Four upright guides steady a lifting table that carries 1,000 kg. Each holds two bought bushes, 40 × 44 × 25 mm, in which a 39.9 mm rod slides. Heights count from the column's seat.

- Base: a 50 mm bore, 8 mm deep, and six M6 threads on a 70 mm circle.
- The rod's lower end moves from 7 mm below the seat to 57 mm above it, and must stay in both bushes.
- The table's underside must come to rest on the column at 136 mm; this is the lift's lower hard stop.
- Load in a brake stop: 385 N m of bending at 95 mm height, with 390 N sideways.
- Room: 43 mm radius in the lowest 1 mm, where the seat is sunk into the base; 45 mm from there up to 23 mm, where a gear begins; 31 mm above that, where motors stand or pass beside it; 29.5 mm from 133 mm up, where a turning skirt comes down round all four columns.
- Air must escape from under the rod.
- Indoors; 800 a year.

The load is a bending moment, so the bushes should sit as far apart as the rod allows. With the rod's end up at 57 mm, the lower bush can start at 58. The upper one ends 1 mm below the top. Their centres are 52 mm apart, so with the sideways force one takes about 7.6 kN, or 7.6 MPa on 40 × 25 mm.

I turn the column from 6061 bar, with a body of 56 mm. Below the bushes the bore opens from 44 to 45 mm, so a bush pressed in from below slides freely to its seat. Just above the flange the moment is 385 + 0.39 × 83 = 417 N m, which gives about 41 MPa in a 56/45 mm tube.

The flange is 84 × 12 mm with six 6.6 mm holes, and a 3 mm spigot centres it in the base. The body is 136 mm tall, so its top is the hard stop. A 4 mm hole at 30 mm lets the air out.

The part in build123d (millimetres):

```python
"""Guide column."""

from math import cos, radians, sin
from build123d import *

FLOOR_Z = 22
FLOOR_T = 6
FLOOR_TOP = FLOOR_Z + FLOOR_T
STROKE = 60
OVERRUN = 2
BASE_RISE = 12
SPOT_FACE = 1
BASE_TOP = FLOOR_TOP + BASE_RISE
COLUMN_Z = BASE_TOP - SPOT_FACE
COLUMN_D = 56
COLUMN_FLANGE = (84, 12)
COLUMN_PCD = 70
COLUMN_BOLTS = 6
COLUMN_SPIGOT = (50, 3)
COLUMN_WELL = 45
COLUMN_VENT = (4, 30)
GUIDE_BUSH_D = 44
ROD_L = 144
ROD_SINK = 1
TABLE_Z = 177
COLUMN_H = TABLE_Z - OVERRUN - COLUMN_Z
COLUMN_STEP = TABLE_Z + ROD_SINK - ROD_L + STROKE + OVERRUN - COLUMN_Z
CLEAR = {3: 3.4, 4: 4.5, 5: 5.5, 6: 6.6, 8: 9, 10: 11}
LEAD_IN = 0.5
PILOT_PLAY = 0.03
UP, DOWN = (Align.CENTER, Align.CENTER, Align.MIN), (Align.CENTER, Align.CENTER, Align.MAX)


def polar(radius, angle, centre=(0, 0)):
    return centre[0] + radius * cos(radians(angle)), centre[1] + radius * sin(radians(angle))


def ring(circle, count, start=0, centre=(0, 0)):
    """Evenly spaced points on a bolt circle."""
    return [polar(circle / 2, start + 360 * k / count, centre) for k in range(count)]


def facing(origin, z_dir, x_dir):
    return Location(Plane(origin, x_dir=x_dir, z_dir=z_dir))


def on_side(side, x, y=0, z=0):
    """A place whose z points out of the right (1) or left (-1) side, with y up."""
    return facing((side * x, y, z), (side, 0, 0), (0, side, 0))


(spigot, reach), (vent, height) = COLUMN_SPIGOT, COLUMN_VENT
with BuildPart() as column:
    Cylinder((spigot - PILOT_PLAY) / 2, reach, align=DOWN)
    Cylinder(COLUMN_D / 2, COLUMN_H, align=UP)
    chamfer(column.edges().group_by(Axis.Z)[0] + column.edges().group_by(Axis.Z)[-1], LEAD_IN)
    Cylinder(COLUMN_FLANGE[0] / 2, COLUMN_FLANGE[1], align=UP)
    with Locations((0, 0, COLUMN_STEP)):
        Cylinder(COLUMN_WELL / 2, COLUMN_STEP + reach, align=DOWN, mode=Mode.SUBTRACT)
    Hole(GUIDE_BUSH_D / 2)
    chamfer(column.edges().group_by(Axis.Z)[-1].sort_by(SortBy.RADIUS)[0], LEAD_IN)
    with Locations(*ring(COLUMN_PCD, COLUMN_BOLTS)):
        Hole(CLEAR[6] / 2)
    with Locations(on_side(1, 0, 0, height)):  # lets out the air under the rod
        Cylinder(vent / 2, COLUMN_D, align=UP, mode=Mode.SUBTRACT)

result = column.part
```
